- Four insulated leads, 2.5 to 3.6 mm thick, leave a robot joint through its centre and twist by up to 270° each way. This piece keeps them off metal edges.
- Datum: the face where the output flange lies on the hub.
- The flange is 5 mm thick. Its hole is 27 mm across for the first 1.5 mm from the datum, then 24.
- On the other side the hub has a recess 17 mm across and 1 deep. At its bottom ends a metal tube with a 15 mm bore, through which the leads come.
- The piece must stay put without adhesive, and come out when the flange is taken off.
- Beyond the flange there is free space.
- Needed: 360 a year.

The leads rub here at every turn of the joint, so the bush is acetal: slippery, and softer than metal on insulation. It is small and round, and turned from rod.

A collar 26.8 mm across and 1.5 thick lies in the flange's wider bore. The flange traps it against the hub, so no adhesive or screw is needed.

On the hub's side a short neck, 16.8 mm across and 0.9 long, enters the recess up to the tube's end. The bore is 14 mm, 0.5 a side smaller than the tube's, so the leads rest on plastic before they can touch the tube's edge.

At the other end the bush stands 2 mm out of the flange and keeps the leads off the edge of its hole. Its mouth opens in two tapers, from 14 through 16 to 20 mm, so that leads bending sideways don't lie on a sharp corner.

The model, in CadQuery:

```python
"""Large cable bush. z runs along the joint's axis, from the flange toward the hub; the datum, where the two meet, lies at z = -55.5."""

import cadquery as cq

out, spigot, floor = 79, 18, 5
tube_d, tube_wall = 18, 1.5
socket_floor = spigot + 0.5 - out
hub_at = socket_floor + floor

bore, mouth = tube_d / 2 - tube_wall - 0.5, socket_floor - 2
body_r, flange_r, neck_r = (tube_d + 5.9) / 2, (tube_d + 8.8) / 2, (tube_d - 1.2) / 2
flange_at, top = hub_at - 1.5, hub_at + 0.9
edge = 0.3

# The section in (radius, z), with its square outside edges broken
section = [
    (body_r - edge, mouth),
    (body_r, mouth + edge),
    (body_r, flange_at),
    (flange_r - edge, flange_at),
    (flange_r, flange_at + edge),
    (flange_r, hub_at - edge),
    (flange_r - edge, hub_at),
    (neck_r, hub_at),
    (neck_r, top - edge),
    (neck_r - edge, top),
    (bore + edge, top),
    (bore, top - edge),
    (bore, mouth + 3.5),
    (bore + 1, mouth + 1.2),
    (bore + 3, mouth),
]

result = cq.Workplane("XZ").polyline(section).close().revolve(360, (0, 0, 0), (0, 1, 0))
```
